The carrying strap of a 7 kg air compressor is a spring-steel strip, 15 mm wide and 0.2 mm thick, which lies flat on the case and bows up when lifted; it needs a comfortable grip. From the strap's middle, a cap covers each end from 51 mm outwards, with a space inside it 22 mm wide and 6 mm high above the case, until a dimple round its screw lowers the roof by 1 mm from 64 mm on. Lifting draws each end of the strap inwards by up to 7.5 mm, the pull is about 70 N, and the strap has to spring flat again afterwards.

The grip has to bend with the strip and slide under the caps. I mould it in TPE directly round the strip, so no fasteners are needed. TPE does not stick to bare steel, and the strip is smooth under the grip, with no holes to key into. That length is therefore degreased and coated with a bonding primer made for steel and this TPE before moulding, so that nothing can slip or rattle.

It is 5.5 mm thick, which leaves 0.5 mm under the caps' roofs; a tighter grip could jam and hold the strap up. At 126 mm long it reaches 12 mm into each cap and stops 1 mm short of the dimple. When the strap is drawn in by 7.5 mm, 4.5 mm still lies covered, so no bare strip edge meets the hand.

The width of 19 mm covers the strip's edges by 2 mm a side, and the sides are fully round. The strip lies in the middle, with about 2.65 mm of TPE above and below, an even wall that moulds without sinking. Six shallow grooves along the top, 2 mm apart, give the fingers hold.

The model, in OpenSCAD:

```openscad
// Handle grip.

$fn = 96;

CAP_H = 7;
CAP_T = 1;
GRIP_L = 126;
GRIP_W = 19;
GRIP_PLAY = 0.5;
RIBS = 6;
RIB_PITCH = 2;
GRIP_T = CAP_H - CAP_T - GRIP_PLAY;  // its ends slide freely under the caps
STRIP_W = 15;
STRIP_T = 0.2;

module grooves() {
    for (i = [0 : RIBS - 1])
        translate([(i - (RIBS - 1) / 2) * RIB_PITCH, GRIP_T / 2 + 0.25])
            circle(r = 0.5);
}

module slot(length, width) {
    hull()
        for (side = [-1, 1])
            translate([side * (length - width) / 2, 0])
                circle(d = width);
}

rotate([90, 0, 0])
    linear_extrude(height = GRIP_L, center = true)
        difference() {
            slot(GRIP_W, GRIP_T);
            square([STRIP_W, STRIP_T], center = true);
            grooves();
        }
```
